A hydraulic lift cylinder needs a floor to stand on at the foot of a mast stage.

Datum: the cylinder's axis, y toward the forks.
- Cylinder base: 90 mm diameter, tapped M12 in its centre from below. Thrust 35 kN in service, 67 kN when the relief valve opens.
- Above the part stands a 25 mm cross tie, from y = -110 to -85, and two 15 mm gussets at x = ±68, from y = -85 to +30. All three are welded to it.
- A draw-wire sensor with a 22 x 78 mm foot and M5 screws stands beside the cylinder, its screws at x = -112, y = 60 and 124.
- Carriage plates pass at x = ±153, and another stage's tie at y = -115.
- Indoor use; 300 a year.

This is a plate in bending between two gussets. At relief pressure each half of the base pushes with 33.6 kN about 49 mm inside its gusset, which is 1.65 kNm. Over the 115 mm that the gussets reach, less the screw hole, 25 mm plate sees about 156 MPa. S355 carries that with a factor above two; in service it is half as much.

The plate is 290 wide, 8 mm clear of the passing carriage on each side. It starts at y = -110, flush with the back of the tie, so the weld has the tie's full thickness, and 5 mm stay free to the next stage. In front it runs to y = 135 to carry the sensor's foot.

One 13.5 mm hole takes the cylinder's screw, which only locates it, since the thrust is downward. Two M5 threads hold the sensor. It is laser-cut, with the front corners rounded, and drilled and tapped in a jig.

The model, in CadQuery:

```python
"""Cylinder seat. The cylinder's axis stands at x = 0, y = 1185 (FREE_Y); z = 0 is the plate's underside."""

import cadquery as cq

HEAVY_T = 25
MAST_Y = 1040
STAGGER = 30
STAGE_Y = [MAST_Y + k * STAGGER for k in range(3)]
FREE_Y = 1185
FREE_WIRE_AT = (-112, FREE_Y + 92)
WIRE_EARS = [(0, -32), (0, 32)]
CLEAR = {3: 3.4, 4: 4.5, 5: 5.5, 6: 6.6, 8: 9, 10: 11, 12: 13.5, 16: 17.5, 20: 22}


def about(centre, points):
    return [(centre[0] + a, centre[1] + b) for a, b in points]


front, back = STAGE_Y[2] - HEAVY_T, FREE_Y + 135

seat = (
    cq.Workplane("XY", origin=(0, front, 0))
    .box(2 * 145, back - front, HEAVY_T, centered=(True, False, False))
    .edges("|Z and >Y")
    .fillet(10)
    .faces(">Z")
    .workplane(origin=(0, 0, 0))
    .pushPoints([(0, FREE_Y)])
    .hole(CLEAR[12])
    .pushPoints(about(FREE_WIRE_AT, WIRE_EARS))
    .hole(5)
)

result = seat
```
